- Joins a drive wheel to a gearmotor's shaft on an indoor robot. The wheel must come off with hand tools and run without play.
- Datum: the shaft's outer end; distances outward are positive.
- Shaft: 12 mm diameter, M5 thread in its end, with a 4 x 4 x 14 mm key from -17 to -3 mm that stands 1.5 mm proud.
- Wheel: aluminium disc with a 20 mm bore, its web from -2.75 to +7.25 mm. The wheel's outer face is at +16 mm, and nothing may stand beyond it.
- The chassis wall is at -23.5 mm.
- Loads: 2.8 N m, reversing; 710 N radially at +3.25 mm if the wheel drops off an edge.
- Quantity: 120 a year.

Torque, location and removal each get their own feature. The key drives, an M5 screw through the hub draws it onto the shaft's end, and an M4 set screw, a quarter turn from the key, takes up the play that reversing would hammer.

The hub is turned from 303, which machines freely and doesn't rust where the coating would wear. It is 33.5 mm long and ends 1 mm inside the wheel's face, with the screw's head in a recess 4 mm deep.

The wheel is pressed onto a seat of 20.06 mm. Even 10 MPa of contact pressure would hold 10 x π x 20 x 10 x 0.15 x 10 N mm = 9 N m. A 28 mm flange outside the web stops the wheel from working off outward.

The keyway is broached 1.8 mm deep. A groove 16.5 mm in diameter and 3 mm wide at the bore's end lets the broach run out. The keyway's corners lie √(7.8² + 2²) = 8.05 mm from the axis, 0.2 mm inside the groove; a 16 mm groove would miss them by 0.05 mm. There the wall is 1.75 mm, and the drop load bends it with about 11 MPa.

The model, in FreeCAD:

```python
"""Hub. A key drives it, the wheel screw draws it onto the shaft's end, and a set screw takes up the play. The wheel is pressed up to its flange.

z = 0 is the hub's inner end, 18.5 mm inward of the shaft's outer end, and z runs outward. Sizes named X count from the robot's middle.
"""

import FreeCAD as App
import Part
from FreeCAD import Vector

HALF_WIDTH = 165
THICK = 2.5
WALL_X = HALF_WIDTH - THICK  # inside of the chassis wall
CLEAR = {2.5: 2.8, 3: 3.4, 4: 4.5, 5: 5.5}
TRACK = 383.5
WHEEL_X = TRACK / 2
WEB = (-6, 4)
BRACKET_WEB = 4
GEAR_X = WALL_X - BRACKET_WEB  # face of the gearhead
GEAR_SHAFT = 12
SHAFT_LENGTH = 30
SHAFT_END_X = GEAR_X + SHAFT_LENGTH
KEY = 4
KEYWAY = 1.8
HUB_D, HUB_PRESS, HUB_FLANGE_D, HUB_FLANGE, HUB_X, HUB_SET_X = 20, 0.06, 28, 2, (170, 203.5), 174.5
HUB_RECESS, CHIP_GROOVE = 4, (16.5, 3)  # the groove at the bottom of the bore lets the broach run out; the keyway's corners lie 8.05 from the axis
LEAD_IN = 0.5


def turned(points):
    """Revolves a section of (diameter, z) about z."""
    section = [Vector(d / 2, 0, z) for d, z in points]
    face = Part.Face(Part.makePolygon(section + section[:1]))
    return face.revolve(Vector(0, 0, 0), Vector(0, 0, 1), 360)


def block(x, y, z):
    """A box between limits."""
    return Part.makeBox(x[1] - x[0], y[1] - y[0], z[1] - z[0], Vector(x[0], y[0], z[0]))


def rod(diameter, z):
    """A cylinder along z between limits."""
    return Part.makeCylinder(diameter / 2, z[1] - z[0], Vector(0, 0, z[0]))


end, bore = HUB_X[1] - HUB_X[0], SHAFT_END_X - HUB_X[0]
seat, collar = (WHEEL_X + z - HUB_X[0] for z in WEB)
shank_d, seat_d, (groove_d, groove) = HUB_D - 0.2, HUB_D + HUB_PRESS, CHIP_GROOVE

hub = turned([(0, 0), (shank_d - 2 * LEAD_IN, 0), (shank_d, LEAD_IN), (shank_d, seat - 1), (seat_d, seat),
              (seat_d, collar), (HUB_FLANGE_D, collar), (HUB_FLANGE_D, collar + HUB_FLANGE - 1), (HUB_FLANGE_D - 2, collar + HUB_FLANGE), (HUB_D, collar + HUB_FLANGE),
              (HUB_D, end - LEAD_IN), (HUB_D - 2 * LEAD_IN, end), (0, end)])
hub = hub.cut(turned([(0, 0), (GEAR_SHAFT + 2 * LEAD_IN, 0), (GEAR_SHAFT, LEAD_IN), (GEAR_SHAFT, bore - groove), (groove_d, bore - groove), (groove_d, bore), (0, bore)]))
hub = hub.cut(block((0, GEAR_SHAFT / 2 + KEYWAY), (-KEY / 2, KEY / 2), (0, bore - groove)))
hub = hub.cut(rod(CLEAR[5], (0, end)))
hub = hub.cut(rod(GEAR_SHAFT, (end - HUB_RECESS, end)))
hub = hub.cut(Part.makeCylinder(4 / 2, HUB_D, Vector(0, 0, HUB_SET_X - HUB_X[0]), Vector(0, 1, 0)))

result = hub
Part.show(result)
```
